Pressure shell of a hand-operated DN32 PN16 globe valve. Heights are from the pipe axis.

- Pipes: 180 mm between faces; EN 1092-2 flanges 140 x 18, raised face 76 x 2, four 19 mm holes on a 100 mm circle, straddling the upright. Bore 32, straight for 12 mm to take a transit plug.
- Seat ring: 38.06 mm across, 32 bore, 8.5 high, underside at 2; pressed in from above.
- Disc: 37 mm across, rim 6 thick; its face moves from 10.5 to 25.
- Bonnet: 61.8 mm spigot, underside at 57.5, on a 54.5 x 61.5 gasket whose underside is at 56.3. Its 67 mm step at 62.5 must stay clear.
- Four M10 studs on a 60 mm square, 12 mm screwed in, thread ending at 57; 7.5 kN each.
- Flow enters under the disc; its direction must show.
- 16 bar, tested at 24; steam to 175 °C.
- 5,000 a year, from a foundry that pours iron only.

The shell needs a curved passage and two flanges in one piece, so it is grey iron, sand cast on its side round a single core. The core rests in both ports and the neck.

The inlet dips below the seat and rises through it. The outlet's floor runs into the chamber's floor without a lip. The chamber is 46 mm across, which leaves 4.5 mm round the disc. Above 31 mm, where the open disc's rim ends, it narrows to 42. That thickens the neck wall to 8 mm and still lets the 38 mm seat ring through. At 24 bar a 5 mm wall sees 2.4 × 23 / 5 = 11 MPa.

A recess 62 mm across and 4.2 deep holds the gasket and guides 3 mm of the spigot. Its rim ends 2 mm below the bonnet's step, so the studs load only the gasket. The top flange is up to 15.5 mm thick, with lobes round the studs to save iron. A raised arrow shows the flow.

CAD program (CadQuery, mm):

```python
"""Body."""

import cadquery as cq
import math

LENGTH, BORE, PORT_DEPTH, HUB_RISE = 180, 32, 16, 7
FLANGE_D, FLANGE_T, FLANGE_RIM, FACE_D, FACE_H, BOLT_CIRCLE, BOLT_HOLE = 140, 18, 14.5, 76, 2, 100, 19
EDGE = 1
DRAFT = 1.2
INLET = [(-75, 32, -75, -31, 63), (-64, 26, -64, -26, 53), (-54, 21, -54, -24.5, 49), (-45, 17, -44, -27.5, 50),
         (-38, 15, -30, -33, 53), (-34, 14.5, -14, -35, 56), (-31, 15.5, 6, -28, 58), (-29.5, 18, 21, -12, 58),
         (-29, 22, 28, 8, 58), (-29, 29, 29, 26, 58), (-29, 40, 29, 40, 58), (-29, 52, 29, 52, 58)]
OUTLET = [(75, 33, 75, -31, 63), (64, 28, 65, -26, 54), (55, 27, 54, -20.5, 50), (45, 29, 42, -14.5, 49),
          (35, 34, 29, -6, 50), (24, 40, 15, 3, 49), (10, 45, 2, 10, 44)]
INLET_WAY = [(-74, 16, -74, -16, 32), (-64, 15.5, -64, -16.5, 34), (-54, 13, -54, -18, 36), (-44, 9.5, -43, -21.5, 38),
             (-34, 4.5, -29, -27, 40), (-27, 0, -14, -29, 41), (-22, -3, 3, -22.5, 41), (-19.5, -3.5, 14, -12, 41),
             (-18, -2.5, 18, -2.5, 39)]
OUTLET_WAY = [(74, 16, 74, -16, 32), (64, 17.5, 64, -16, 34), (54, 20.5, 53, -13.5, 36), (44, 23, 42, -8, 37),
              (34, 28, 34, -0.5, 38), (24, 34, 26, 7, 38), (12, 39, 12, 9.5, 38)]  # its floor runs out into the chamber's, without a lip
RIB_T, RIB_Z, RIB_FROM, RIB_TO = 7, -18, 5, 58
ARROW_Z, ARROW_FROM, ARROW_TO, ARROW_W, ARROW_HEAD, ARROW_H = 15, -14, 21, 3, 9, 1.5
LOBES_Z, LOBES_T, STUD_D, STUD_PITCH, LOBE_R, LOBE_BLEND, LOBE_EDGE = 42, 15.5, 10, 60, 12.5, 7, 3.5
PLATE = 72  # the top flange from front to back, between its lobes
TOP_Z, MOUTH_D, NECK_COVE = 60.5, 68, 8  # the raised ring on the top flange, and the cove under that flange
CHAMBER_D, CHAMBER_Z, CHAMBER_TOP, NECK_BORE, ROOF_Z = 46, 9, 31, 42, INLET_WAY[-1][1]
RECESS_D = 62
RECESS_Z = 56.3
RING_D = 38
RING_Z = 2
STUD_Z = 57
PORTS = [-90, 90]  # turns about Y that take Z to each port


def slope(degrees):
    return math.tan(math.radians(degrees))


def turned(*points):
    """A solid of revolution about Z through (radius, z) points."""
    return cq.Workplane("XZ").polyline(points).close().revolve(360, (0, 0, 0), (0, 1, 0))


def duct(rows):
    """A smooth solid through elliptical sections."""
    circle = cq.Wire.makeCircle(0.5, cq.Vector(0, 0, 0), cq.Vector(0, 0, 1))
    sections = []
    for xa, za, xb, zb, width in rows:
        a, b = cq.Vector(xa, 0, za), cq.Vector(xb, 0, zb)
        across = b - a
        plane = cq.Plane((a + b) * 0.5, across, across.cross(cq.Vector(0, 1, 0)))
        stretch = cq.Matrix([[across.Length, 0, 0, 0], [0, width, 0, 0], [0, 0, 1, 0]])
        sections.append(circle.transformGeometry(stretch).moved(plane.location))
    return cq.Workplane(obj=cq.Solid.makeLoft(sections))


def wedge(thick, both=False):
    """The draft of a plate on z = 0, from the parting at y = 0 forward, or both ways."""
    return (
        cq.Workplane("XZ")
        .rect(LENGTH, thick, centered=(True, False))
        .extrude(LENGTH / 2, taper=DRAFT, both=both)
    )


def lobed_plate(thick):
    """The four-lobed flange of the bonnet joint, on z = 0. Its sides run straight from lobe to lobe, drafted from the parting."""
    stud = STUD_PITCH / 2
    touch_x = stud + LOBE_R * math.cos(math.radians(DRAFT))
    touch_y = stud + LOBE_R * math.sin(math.radians(DRAFT))
    middle = touch_x + touch_y * slope(DRAFT)
    # the blend's centre, seen from the lobe's, and the point where the two arcs meet
    out = PLATE / 2 + LOBE_BLEND - stud
    inward = math.sqrt((LOBE_R + LOBE_BLEND) ** 2 - out**2)
    share = LOBE_R / (LOBE_R + LOBE_BLEND)
    meet_x, meet_y = stud - inward * share, stud + out * share
    return (
        cq.Workplane("XY")
        .moveTo(middle, 0)
        .lineTo(touch_x, -touch_y)
        .threePointArc((stud, -stud - LOBE_R), (meet_x, -meet_y))
        .tangentArcPoint((stud - inward, -PLATE / 2), relative=False)
        .lineTo(inward - stud, -PLATE / 2)
        .tangentArcPoint((-meet_x, -meet_y), relative=False)
        .threePointArc((-stud, -stud - LOBE_R), (-touch_x, -touch_y))
        .lineTo(-middle, 0)
        .close()
        .extrude(thick)
        .intersect(wedge(thick))
        .edges("not |Z")
        .filter(lambda e: e.Center().y < -0.1)
        .fillet(LOBE_EDGE)
        .mirror("XZ", union=True)
    )


def pipe_flange():
    """One pipe flange along Z, its back drafted from the parting."""
    face, rim, heel = LENGTH / 2, FLANGE_D / 2, LENGTH / 2 - FACE_H - FLANGE_RIM
    back = face - FLANGE_T - BOLT_CIRCLE / math.sqrt(8) * slope(DRAFT)
    return (
        wedge(face + EDGE - back, both=True)
        .translate((0, 0, back))
        .intersect(turned((0, heel - 3), (rim - 3, heel - 3), (rim, heel), (rim, face - FACE_H - EDGE), (rim - EDGE, face - FACE_H),
                          (FACE_D / 2 + FACE_H, face - FACE_H), (FACE_D / 2, face), (0, face)))
        .union(turned((0, back - HUB_RISE), (FACE_D / 2, back + EDGE), (0, back + EDGE)))
    )


def body_outside():
    # the two ducts, blended where they meet
    body = (
        duct(INLET)
        .union(duct(OUTLET))
        .edges(cq.selectors.BoxSelector((-5, -40, -25), (50, 40, 51), boundingbox=True))
        .fillet(6)
    )
    skin = body.translate((0, -ARROW_H, 0))

    # pipe flanges, blended where the ducts run into their hubs
    for turn in PORTS:
        body = body.union(pipe_flange().rotate((0, 0, 0), (0, 1, 0), turn))
    body = body.edges(
        cq.selectors.BoxSelector((-71, -40, -40), (-67, 40, 40), boundingbox=True)
        + cq.selectors.BoxSelector((67, -40, -40), (71, 40, 40), boundingbox=True)
    ).fillet(4)

    # flow arrow
    barb = ARROW_TO - ARROW_HEAD
    arrow = (
        cq.Workplane("XZ", origin=(0, 0, ARROW_Z))
        .polyline([(ARROW_FROM, -ARROW_W / 2), (barb, -ARROW_W / 2), (barb, -ARROW_HEAD / 2), (ARROW_TO, 0),
                   (barb, ARROW_HEAD / 2), (barb, ARROW_W / 2), (ARROW_FROM, ARROW_W / 2)])
        .close()
        .extrude(PLATE / 2)
        .intersect(skin)
    )
    body = body.union(arrow)

    # rib in the fork under the ducts, blended all round its root
    rib = (
        cq.Workplane("XY", origin=(RIB_FROM, 0, RIB_Z))
        .box(RIB_TO - RIB_FROM, RIB_T, -RIB_Z, centered=(False, True, False))
        .edges("|X and <Z")
        .fillet(RIB_T / 2 - 0.2)
    )
    body = (
        body.union(rib)
        .edges(cq.selectors.BoxSelector((8, -5, -20), (56, 5, 5), boundingbox=True))
        .filter(lambda e: e.geomType() != "LINE")
        .fillet(2.5)
    )

    body = body.union(lobed_plate(LOBES_T).translate((0, 0, LOBES_Z)))

    # cove under the top flange, and root of the raised ring
    root = PLATE / 2 - 0.5
    low, high = cq.Vector(INLET[-1][-1] / 2 - 0.5, LOBES_Z - NECK_COVE), cq.Vector(root, LOBES_Z + 1)
    chord, radius = high - low, NECK_COVE + 2
    sagitta = radius - math.sqrt(radius**2 - (chord.Length / 2) ** 2)
    middle = (low + high) * 0.5 + cq.Vector(-chord.y, chord.x).normalized() * sagitta
    neck = (
        cq.Workplane("XZ")
        .moveTo(low.x, low.y)
        .threePointArc((middle.x, middle.y), (high.x, high.y))
        .lineTo(root, STUD_Z)
        .lineTo(MOUTH_D / 2 - 0.5, TOP_Z - 0.5)
        .lineTo(0, TOP_Z - 0.5)
        .lineTo(0, LOBES_Z - NECK_COVE)
        .close()
        .revolve(360, (0, 0, 0), (0, 1, 0))
    )
    ring_from = LOBES_Z + LOBES_T / 2
    ring = cq.Workplane("XY", origin=(0, 0, ring_from)).circle(MOUTH_D / 2).extrude(TOP_Z - ring_from)
    return body.union(neck).union(ring)


def chamber(top):
    """The room over the seat. It narrows above the open disc, to thicken the neck under the top flange."""
    wide, narrow = CHAMBER_D / 2, NECK_BORE / 2
    return (
        turned((0, CHAMBER_Z), (wide, CHAMBER_Z), (wide, CHAMBER_TOP), (narrow, CHAMBER_TOP + 3 * (wide - narrow)), (narrow, top), (0, top))
        .edges("<Z")
        .fillet(2.5)
    )


body = body_outside()
for way in duct(INLET_WAY), duct(OUTLET_WAY), chamber(TOP_Z):
    body = body.cut(way)

# port bores with their chamfers, and bolt holes
face = LENGTH / 2
port_bore = turned((0, face - PORT_DEPTH), (BORE / 2, face - PORT_DEPTH), (BORE / 2, face - EDGE / 2), (BORE / 2 + EDGE / 2, face), (0, face))
bolt_holes = (
    cq.Workplane("XY", origin=(0, 0, face - FLANGE_T - 1))
    .polarArray(BOLT_CIRCLE / 2, 45, 360, 4)
    .circle(BOLT_HOLE / 2)
    .extrude(FLANGE_T + 1)
)
for turn in PORTS:
    body = body.cut(port_bore.rotate((0, 0, 0), (0, 1, 0), turn))
    body = body.cut(bolt_holes.rotate((0, 0, 0), (0, 1, 0), turn))

# throat and seat pocket, and the recess that takes the gasket and the bonnet's spigot
body = body.cut(
    turned((0, ROOF_Z), (BORE / 2, ROOF_Z), (BORE / 2, RING_Z), (RING_D / 2, RING_Z), (RING_D / 2, RECESS_Z),
           (RECESS_D / 2, RECESS_Z), (RECESS_D / 2, TOP_Z), (0, TOP_Z))
)
stud_holes = (
    cq.Workplane("XY", origin=(0, 0, LOBES_Z))
    .rarray(STUD_PITCH, STUD_PITCH, 2, 2)
    .circle(STUD_D / 2)
    .extrude(TOP_Z - LOBES_Z)
)
body = body.cut(stud_holes)

result = body
```
